Water reaches the monitor's nozzle swirling out of a bend, and swirl breaks up the jet. This part has to take the swirl out at 60 L/s without choking the flow.

It sits in a round bore of 92 mm. With z = 0 at the inlet end, a rubber gasket with an 88 bore presses on it there. At z = 83.4 it must bear on a four-armed cross and pass that pressure on, since nothing else holds the cross back. A nut on the axis stands back from the cross by 14.4, is 20.8 over its corners, and its screw's tip reaches back 18. The part must slide out by hand for cleaning. We make 300 nozzles a year, for outdoor use with fresh water.

Sixteen cells split the stream, square except where the round wall cuts them. They are up to 20.2 mm wide and 83.4 long, about four widths, with walls of 1.8. The open area is about 5,000 mm², so the water passes at 60 L/s / 5,000 mm² = 12 m/s.

Such long narrow cells are slow to mill but come straight out of an extrusion die. A year's need is only 300 × 83.4 mm = 25 m of 6063-T6, so one press run will last. Each piece is sawn, faced, turned to 91.8 and anodised; 0.2 mm of play lets it slide out.

The outer wall is 2.9 thick. The gasket overlaps it by 1.9 all round and presses the part onto the cross. A pocket 24 wide and 20 deep in the outlet end clears the nut and leaves 2 mm beyond the screw's tip.

CAD program (CadQuery, mm):

```python
"""Flow straightener."""

import cadquery as cq

ELBOW_END = 125
GASKET_T = 2
BODY_Z = ELBOW_END + 0.8 * GASKET_T
CROSS_Z = 210
VANE_D, VANE_L, VANE_WALL, VANE_PITCH = 92, CROSS_Z - BODY_Z, 1.8, 22  # the gasket presses the straightener on the cross, and that on its shoulder
VANE_FIT = VANE_D - 0.2
NUT_ROOM_D, NUT_ROOM_L = 24, 20


cells = (
    cq.Workplane("XY")
    .rarray(VANE_PITCH, VANE_PITCH, 4, 4)
    .rect(VANE_PITCH - VANE_WALL, VANE_PITCH - VANE_WALL)
    .extrude(VANE_L)
    .intersect(cq.Workplane("XY").circle(VANE_D / 2 - 3).extrude(VANE_L))
    .edges("|Z")
    .fillet(1)
)

straightener = (
    cq.Workplane("XY")
    .circle(VANE_FIT / 2)
    .extrude(VANE_L)
    .faces(">Z")
    .edges()
    .chamfer(0.5)
    .faces(">Z")
    .workplane()
    .hole(NUT_ROOM_D, NUT_ROOM_L)
    .cut(cells)
)

result = straightener
```
